- Sets the tension of a toothed belt, 3,070 mm long, by moving its idler pulley; the setting must then stay locked.
- The idler turns on an axle with a 30 mm collar and an M10 stud, 15 mm long. The collar must clamp against the front of a 13 mm aluminium plate.
- The plate has a 20 mm H7 bore for this part, reached from behind with a spanner.
- The pulley's centre should move 3 mm either way along the belt.
- Belt force: up to 750 N.
- 12 a year.

An eccentric does this without a slot or a separate tension screw. The M10 thread lies 3 mm off the barrel's axis, so a quarter turn either way moves the pulley 3 mm along the belt, or 6 mm of belt length.

The barrel is 19.95 mm in diameter for the H7 bore, and 12.5 mm long. That is 0.5 mm less than the plate, so tightening the stud pulls collar and hexagon together on the plate and locks the bush. The thinnest wall beside the thread is 2 mm; a larger throw would cut into it.

I turn it from 304 hexagon bar, 27 mm across flats, and leave 8 mm of the hexagon as the spanner's head. The thread is tapped right through in a jig that holds the offset.

CAD program (build123d, mm):

```python
"""Idler bush. Turned by its hexagon, it draws the belt tight; the idler's stud then clamps it in the bed."""

import math
from build123d import *

BED = (1570, 300, 13)
IDLER_THROW = 3
IDLER_BUSH = 20
IDLER_HEX = (27, 8)
CUT = Mode.SUBTRACT


def ends(size):
    """A span as its two ends; a plain number is a length about zero."""
    return sorted(size) if isinstance(size, tuple) else (-size / 2, size / 2)


def rounds(d, span, at=((0, 0),), plane=Plane.XY, mode=Mode.ADD):
    """Circles on a plane, extruded over a span of its normal."""
    low, high = ends(span)
    with BuildSketch(plane.offset(low)) as circles:
        with Locations(*at):
            Circle(d / 2)
    extrude(circles.sketch, high - low, mode=mode)


def holes(d, span, at=((0, 0),), plane=Plane.XY):
    rounds(d, span, at, plane, CUT)


def prism(points, span, plane=Plane.XY, r=0, mode=Mode.ADD):
    low, high = ends(span)
    with BuildSketch(plane.offset(low)) as outline:
        Polygon(*points, align=None)
        if r:
            fillet(outline.vertices(), r)
    extrude(outline.sketch, high - low, dir=plane.z_dir, mode=mode)


def hexagon(flats, span, mode=Mode.ADD):
    r = flats / math.sqrt(3)
    prism([(r * math.cos(k * math.pi / 3), r * math.sin(k * math.pi / 3)) for k in range(6)], span, mode=mode)


flats, head = IDLER_HEX
with BuildPart() as part:
    hexagon(flats, (-head, 0))
    rounds(IDLER_BUSH - 0.05, (0, BED[2] - 0.5))
    holes(10, (-head, BED[2]), [(IDLER_THROW, 0)])

result = part.part
```
